The video aerial of an outdoor robot stands on a thin mast. The socket holds the mast's foot upright on a shelf and lets the aerial's cables in from below. 40 are needed a year.

Heights are from the shelf's top:
- Shelf: steel, 12 mm thick, with a plain 20.3 mm hole. Both its sides can be reached.
- Mast: aluminium tube, 22 mm outside and 2 mm wall.
- Two cables, 4.5 and 4 mm thick, come up through the shelf into the mast, in a rubber bush made for an 11 mm bore.
- The aerial's top is at 446 mm. A branch may push it sideways there with 100 N, and nothing may bend.
- The mast must not turn or rattle.

With 100 N at 446 mm the shelf joint carries 45 N m. The cables need an 11 mm bore through the middle of it, so the socket is a hollow stud, turned from 6061-T6 bar.

Below, a 20 mm spigot fits the shelf's hole and an M20 × 1.5 thread takes a thin nut. The weakest section is the thread's relief, 17.6 mm outside and 11 mm inside. If it took all the bending it would see 45 N m / 454 mm³ = 98 MPa, which 6061-T6 stands. In fact a 34 mm foot on the shelf takes much of it.

Above, the mast sits 50 mm deep in a 22.2 mm bore. The 0.1 mm a side is for adhesive, which stops it turning and rattling. Over that depth the push presses on the wall with about 4.5 MPa. The mast stands on a floor 12 mm thick, open only for the cables. The last 12 mm of the socket are reduced to 29 mm.

The part in build123d (millimetres):

```python
"""Mast socket."""

from math import atan2, cos, degrees, dist, radians, sin
from build123d import *

def polar(length, angle, start=(0, 0)):
    return (start[0] + length * cos(radians(angle)), start[1] + length * sin(radians(angle)))


def heading(a, b):
    return degrees(atan2(b[1] - a[1], b[0] - a[0]))


LEAD_IN = 0.5
SPIGOT_D = 20
SHELF_T = 12
MAST_D = 22
SOCKET_L = 62


def half_section(*points, lead_in=LEAD_IN):
    """A turned piece's section from (diameter, z), anticlockwise; square outside corners get a lead-in."""
    ring, outline = [(d / 2, z) for d, z in points], []
    for a, p, b in zip([ring[-1], *ring], ring, [*ring[1:], ring[0]]):
        square = abs((heading(p, b) - heading(a, p)) % 360 - 90) < 0.1
        if lead_in and square and p[0] and min(dist(a, p), dist(p, b)) > 2.5 * lead_in:
            outline += [polar(lead_in, heading(p, a), p), polar(lead_in, heading(p, b), p)]
        else:
            outline.append(p)
    return Face(Wire.make_polygon([(r, 0, z) for r, z in outline]))


def steps(start, *lands):
    """Points of a stepped diameter from z = start: each land is (diameter, z at its end)."""
    starts = [start, *(z for _, z in lands)]
    return [p for z0, (d, z1) in zip(starts, lands) for p in ((d, z0), (d, z1))]


def turned(start, outside, bore=None, lead_in=LEAD_IN):
    """Revolves the lands of the outside and of the bore about z."""
    inside = steps(start, *(bore or [(0, outside[-1][1])]))
    revolve(half_section(*steps(start, *outside), *reversed(inside), lead_in=lead_in), Axis.Z)


def level(z):
    return Plane.XY.offset(z)


def bosses(face, d, height, points=((0, 0),), mode=Mode.ADD):
    with Locations(*[face.location * Pos(*p) for p in points]):
        Cylinder(d / 2, abs(height), align=(Align.CENTER, Align.CENTER, Align.MIN if height > 0 else Align.MAX), mode=mode)


def holes(face, d, depth, points=((0, 0),)):
    bosses(face, d, -depth, points, Mode.SUBTRACT)


def stud_end(grip, d=SPIGOT_D):
    """M20 x 1.5 thread, its relief, and a spigot through a plate that ends at z = 0."""
    return -grip - 11, [(20, -grip - 1), (17.6, 3 - grip), (d - 0.03, 0)]


start, end = stud_end(SHELF_T)
with BuildPart() as socket:
    turned(start, [*end, (34, SOCKET_L - 12), (29, SOCKET_L)], [(0, 12), (MAST_D + 0.2, SOCKET_L)])
    holes(level(12), 11, 12 - start)

result = socket.part
```
